- Covers the water tank in a robot vacuum's lift-out container, and the dust room as far as its door. It also carries the hinges of that door and of the carrying bail.
- Datum: the container's centre; x to the dust side, z from the floor, in mm.
- Container, clear ABS: rim at z 75, outside 190.4 x 60.4, corners 6. Water room x -92.2 to -28, dust room x -26.4 to 92.2, both y -27.2 to 27.2. The water side must be tight for good.
- Dust door: hinge along y at x 20, z 77.8, on 1.5 pins; its eyes fill y 15.8 to 20.8 on both sides. Its gasket, 2.4 wide, needs a level seat at z 75 along x 23.2 to 25.6.
- Bail: hinge at x 5, z 77.8, same pins, eyes at y 21.8 to 26. Folded, its grip lies at x -39 to -32, close to the cover, and a finger must get under it.
- Filling: a stopper for a 14 hole at x -80, y 14.
- A lid closes above at z 80.
- Lifting pull: 15 N. The user should see the water level.
- 100,000 a year.

A tight, permanent joint to a clear ABS tub suggests the same clear ABS, hot-plate welded along rim and partition. Lips 1.6 mm deep drop into both rooms with 0.25 mm of play and locate the cover for the weld. The weld melts about 0.5 mm off each part. Without stock for that the cover would sink 1 mm, and its shelf for the door's gasket would lie as far below the rim. So its underside has a ridge 1 mm high, which meets rim and partition over a width of 1.6 mm. The ridge runs into the lips, because a gap of 0.25 mm between them would need a thin, weak blade in the mould.

The plate is 1.8 mm thick, up to z 76.8. That leaves 3.2 mm under the lid, so the hinge eyes are 4 mm across and sunk partly into the plate; they end at z 79.8. Each hinge has two lugs beside its partner's eyes. The door's pins press into 1.47 mm holes here, while the bail's pins turn in 1.65 mm holes. Two slides in the mould form them all.

Beside the folded bail there is no height for a finger. A dish, 24 x 30 mm at its floor and 9.3 mm deep, makes room next to the grip and costs about 8 ml of water.

Past the door's hinge the cover continues as a shelf at z 75, level with the rim, to give the gasket one flat seat all round. With the play of the lips alone, the shelf would stop 0.25 mm short of the wall at both ends, and from x 22 to 23.2 this slot would open into the dust room outside the gasket. Pads 0.35 mm thick on the shelf's ends, from x 20 to 26, close it. They press on the wall by 0.1 mm, to allow for the scatter of both mouldings, and taper downward to lead in. They start 2 mm under the plate, which ends at x 22, so that no leak is left at its edge.

The model, in CadQuery:

```python
"""Tank top."""

import cadquery as cq

SIDES = (1, -1)  # toward +y and -y, the two ends of each hinge
PIN_PRESS = 0.03
BIN_W = 188
BIN_L = 58
BIN_TOP = 75
BIN_WALL = 1.8
PARTITION_X = -28
DOOR_HINGE_X = 20
FILL_AT = (-80, 14)
BAIL_X = 5
BAIL_L = 44


def slab(x0, x1, y0, y1, z0, z1, r=0):
    """A block between the given limits, its upright edges rounded by r."""
    body = (
        cq.Workplane("XY", origin=((x0 + x1) / 2, (y0 + y1) / 2, z0))
        .rect(abs(x1 - x0), abs(y1 - y0))
        .extrude(z1 - z0)
    )
    return body.edges("|Z").fillet(r) if r else body


def centred(w, l, z0, z1, r=0):
    return slab(-w / 2, w / 2, -l / 2, l / 2, z0, z1, r)


COVER_TOP, HINGE_Z = BIN_TOP + 1.8, BIN_TOP + 2.8
FLANGE_X, FLANGE_Y = BIN_W / 2 + 1.2, BIN_L / 2 + 1.2
SEAL_W = 2.4
KNUCKLES = (15.8, 20.8, 21.1, 26)  # along the door's hinge: its lugs, then those of the tank top
BAIL_EYES = (16, 21.5, 21.8, 26)  # along the bail's hinge: the lugs of the tank top, then the bail's eyes
RIDGE_W, RIDGE_H = 1.6, 1  # on rim and partition; the weld melts half its height, and as much off the container


def water_room(inset, z0, z1):
    y = BIN_L / 2 - BIN_WALL - inset
    return slab(-BIN_W / 2 + BIN_WALL + inset, PARTITION_X - inset, -y, y, z0, z1, 3 - inset)


def dust_room(inset, z0, z1):
    y = BIN_L / 2 - BIN_WALL - inset
    return slab(PARTITION_X + 1.6 + inset, BIN_W / 2 - BIN_WALL - inset, -y, y, z0, z1, 3 - inset)


PIN_SEAT, PIN_EYE = 1.5 - PIN_PRESS, 1.65


def lug(x, y0, y1):
    """A lug standing on the cover, rounded about the hinge's axis."""
    return (
        cq.Workplane("XZ", origin=(x, y0, 0))
        .moveTo(-2, BIN_TOP)
        .lineTo(2, BIN_TOP)
        .lineTo(2, HINGE_Z)
        .threePointArc((0, HINGE_Z + 2), (-2, HINGE_Z))
        .close()
        .extrude(y0 - y1)
    )


def dish(w, l, r, z0, z1):
    """A rounded block with its true size at the bottom, widening upward by the draft."""
    outline = cq.Sketch().rect(w, l).vertices().fillet(r)
    return (
        cq.Workplane("XY", origin=(BAIL_X - BAIL_L - 8, 0, z0))
        .placeSketch(outline)
        .extrude(z1 - z0, taper=-2)
    )


def tank_top_blank():
    """Hot-plate welded on rim and partition, and located by its lips. It has the fill hole, a dish for a finger under the bail, and the lugs of bail and door."""
    edge, below = DOOR_HINGE_X - 2.3, BIN_TOP - 1.6
    top = (
        centred(2 * FLANGE_X, 2 * FLANGE_Y, BIN_TOP, COVER_TOP, 6)
        .intersect(slab(-BIN_W, DOOR_HINGE_X + 2, -BIN_L, BIN_L, BIN_TOP - 1, COVER_TOP + 1))
        .cut(slab(edge, BIN_W, -KNUCKLES[2], KNUCKLES[2], BIN_TOP, COVER_TOP))
    )

    # the ridge for the weld runs into the lips
    ridge_z = (BIN_TOP - RIDGE_H, BIN_TOP)
    ridge = (
        centred(
            BIN_W - 2 * BIN_WALL + 2 * RIDGE_W,
            BIN_L - 2 * BIN_WALL + 2 * RIDGE_W,
            *ridge_z,
            3 + RIDGE_W,
        )
        .cut(water_room(1, *ridge_z))
        .cut(dust_room(1, *ridge_z))
        .intersect(slab(-BIN_W, DOOR_HINGE_X + 2, -BIN_L, BIN_L, below, COVER_TOP))
    )
    water_lip = water_room(0.25, below, BIN_TOP).cut(water_room(1.45, below, BIN_TOP))
    dust_lip = (
        dust_room(0.25, below, BIN_TOP)
        .cut(dust_room(1.45, below, BIN_TOP))
        .intersect(slab(-BIN_W, edge, -BIN_L, BIN_L, below - 1, COVER_TOP))
    )
    shelf = dust_room(0.25, below, BIN_TOP).intersect(
        slab(edge - 1.6, DOOR_HINGE_X + SEAL_W + 3.8, -BIN_L, BIN_L, below - 1, COVER_TOP)
    )
    top = top.union(ridge).union(water_lip).union(dust_lip).union(shelf)

    for s in SIDES:
        # a tapered pad closes the shelf's end against the container's wall
        pad_l, pad_end = SEAL_W + 3.6, BIN_L / 2 - BIN_WALL + 0.1
        pad = (
            cq.Workplane("YX", origin=(DOOR_HINGE_X + pad_l / 2, s * (25 + pad_end) / 2, BIN_TOP))
            .rect(pad_end - 25, pad_l)
            .extrude(BIN_TOP - below, taper=10)
        )
        top = (
            top.union(pad)
            .union(
                slab(
                    BAIL_X - 3.6, BAIL_X + 3.6,
                    s * (BAIL_EYES[1] - 1), s * (BIN_L / 2 - BIN_WALL - 0.25),
                    BIN_TOP - 0.8, BIN_TOP,
                )
            )
            .cut(
                slab(
                    BAIL_X - 2.4, BAIL_X + 2.4,
                    s * BAIL_EYES[1], s * (BAIL_EYES[3] + 0.4),
                    HINGE_Z - 2.2, COVER_TOP,
                )
            )
        )
        for x, y0, y1 in ((DOOR_HINGE_X, *KNUCKLES[2:]), (BAIL_X, *BAIL_EYES[:2])):
            top = top.union(lug(x, s * y0, s * y1))

    top = top.union(dish(27, 33, 7.5, BIN_TOP - 9, BIN_TOP))
    top = top.cut(dish(24, 30, 6, BIN_TOP - 7.5, COVER_TOP))
    fill_hole = cq.Workplane("XY", origin=(*FILL_AT, BIN_TOP)).circle(14 / 2).extrude(COVER_TOP - BIN_TOP)
    return top.cut(fill_hole)


def hinge_hole(d, x, start, s):
    return (
        cq.Workplane("XZ", origin=(x, s * start, HINGE_Z))
        .circle(d / 2)
        .extrude(-s * (FLANGE_Y + 1 - start))
    )


top = tank_top_blank()
for s in SIDES:
    top = top.cut(hinge_hole(PIN_SEAT, DOOR_HINGE_X, KNUCKLES[1], s))
    top = top.cut(hinge_hole(PIN_EYE, BAIL_X, BAIL_EYES[0] - 0.3, s))

result = top
```
